The steering arm of a pedestrian truck tips on a cross pin from upright to 80° forward. Both ends of its travel need a firm stop, on each side of the arm. The pin's axis is the datum, in mm.

- The arm's tube, upright: rear face 27 behind the axis, flat out to 33 from the middle, lower end 40 below the axis.
- A tail on each side of the arm, 26.7 to 36.3 from the middle, is 37 wide and reaches 62 below the axis. Its end corners are rounded 4.
- The foot's side cheeks have their inner faces 43.5 from the middle. Its rear wall is 86 behind the axis.
- Somebody pushes with 500 N at the grips, 755 from the axis, either way.
- 400 a year, two to a truck.

One block can stop both movements, because the tail swings up behind the pin as the arm goes down. The stop sits above and behind the pin, welded to the cheek, and is laser cut from 19 mm S355 so that it reaches inward across both tube and tail.

Upright, the tube leans on a 14 mm high front face, 43 mm above the pin. Lowered, the tail lies flat against the underside, which is sloped 10° to match.

The push gives 500 N x 755 mm = 378 N m, half to each side. That is 4.4 kN on the front face and 3.6 kN on the underside, about 35 MPa on either contact. Flat faces matter here: an edge contact would soon dent.

Between the two faces the outline is hollowed, so the tube's lower end can swing past.

The part in build123d (millimetres):

```python
"""Tiller stop. Welded inside a cheek, with the pivot as its origin. The upright arm leans on its front; a tail of the lowered arm bears flat on its underside."""

import math
from build123d import *

T19 = 19.05
TILLER_DROP = 80
TAIL_L = 62
TAIL_W = 37
ROOT_D = 53.975


def turn_at(points, k):
    """Directions into and out of corner k, and the angle that it turns to the left."""
    a, b, c = (Vector(*points[i % len(points)][:2]) for i in (k - 1, k, k + 1))
    into, out = (b - a).normalized(), (c - b).normalized()
    return into, out, math.atan2(into.cross(out).Z, into.dot(out))


def run(points, closed=False):
    """Lines and arcs through corners (x, y) or (x, y, radius)."""
    edges, ends = [], []
    for k, (x, y, *radius) in enumerate(points):
        a = b = corner = Vector(x, y)
        if radius and radius[0] > 0:
            into, out, angle = turn_at(points, k)
            leg = radius[0] * math.tan(abs(angle) / 2)
            a, b = corner - into * leg, corner + out * leg
            edges.append(Edge.make_tangent_arc(a, into, b))
        ends.append((a, b))
    pairs = zip(ends, ends[1:] + ends[:closed])
    return edges + [Edge.make_line(p[1], q[0]) for p, q in pairs if (p[1] - q[0]).length > 1e-6]


def face(points):
    flat = Face(Wire(run(points, True)))
    return flat if flat.normal_at().Z > 0 else -flat


def outline(points, mode=Mode.ADD):
    add(face(points), mode=mode)


def polar(r, angle):
    return r * math.cos(math.radians(angle)), r * math.sin(math.radians(angle))


tail, back = Vector(*polar(1, TILLER_DROP - 90)), Vector(*polar(TAIL_W / 2, TILLER_DROP))
near, far = (back + tail * reach for reach in (TAIL_L - 15, TAIL_L + 8))
with BuildPart() as p:
    with BuildSketch():
        outline([(near.X, near.Y), (far.X, far.Y), (far.X, 50, 4), (ROOT_D / 2, 50), (ROOT_D / 2, 36), (near.X - 2, 26, 10)])
    extrude(amount=T19)

result = p.part
```
